An optical encoder reader hangs under a spindle's deck plate, and two spacers hold it there. With the deck's underside as zero, the reader's top face is 22.5 mm below. Both parts have 3.4 mm holes, 36 mm out from the spindle axis and 9 mm to either side. The deck is 8 mm thick and the reader 10.5 mm.

The code disc runs in the reader's slot with only 0.6 mm of air above and below. It is already on the shaft when the reader goes in from the side, so the reader and its spacers must go in as one unit and then be fixed from above the deck. The belt next to them reaches 25.8 mm from the axis. The reader weighs 8 g; a pull on its lead is the only other load. It's a clean-room unit, and we need 600 spacers a year.

One long screw through deck, spacer and reader wouldn't let the reader go in with its spacers already attached. So each spacer is a post with its own M3 thread at both ends: one screw holds the reader from below, the other comes down through the deck.

The threads are 7 mm deep. With their tap drillings they leave 6 mm of solid metal in the middle of the 22.5 mm length.

I take 7 mm bar. Its chamfered end still bears on a ring 1.5 mm wide around a 3.4 mm hole; 5 mm bar would leave only 0.5 mm. The post's side is 33.6 mm from the spindle axis, 7.8 mm clear of the belt.

Length is the size that counts, because the disc has 0.6 mm of air. Ground 303 stainless bar is faced to length on a lathe, chamfered 0.3 mm and tapped. It needs no coating.

The part in CadQuery (millimetres):

```python
"""Reader spacer. z runs up from its foot, on the reader's top face, to its head at the deck's underside.
DECK_Z and READER_Z are heights above the whole unit's mounting face."""

import cadquery as cq

DECK_Z = 100
READER_Z = (67, 77.5)
READER_SPACER_D = 7
PITCH = {2.5: 0.45, 3: 0.5, 4: 0.7, 5: 0.8, 6: 1}
TAP_DRILL = {2.5: 2.05, 3: 2.5, 4: 3.3, 5: 4.2, 6: 5}
READER_SPACER_L = DECK_Z - READER_Z[1]


def pilot(m, depth):
    """Diameter and depth of the drilling that comes before a tap."""
    return TAP_DRILL[m], depth + 2.5 * PITCH[m]


def tapped(body, end, m, depth):
    """A blind tapped hole in the middle of an end face, with its deeper pilot drilling."""
    pilot_d, pilot_depth = pilot(m, depth)
    return body.faces(end).workplane(origin=(0, 0, 0)).cboreHole(pilot_d, m, depth, pilot_depth)


spacer = (
    cq.Workplane("XY")
    .circle(READER_SPACER_D / 2)
    .extrude(READER_SPACER_L)
    .edges("%CIRCLE")
    .chamfer(0.3)
)
spacer = tapped(spacer, "<Z", 3, 7)  # Foot
spacer = tapped(spacer, ">Z", 3, 7)  # Head

result = spacer
```
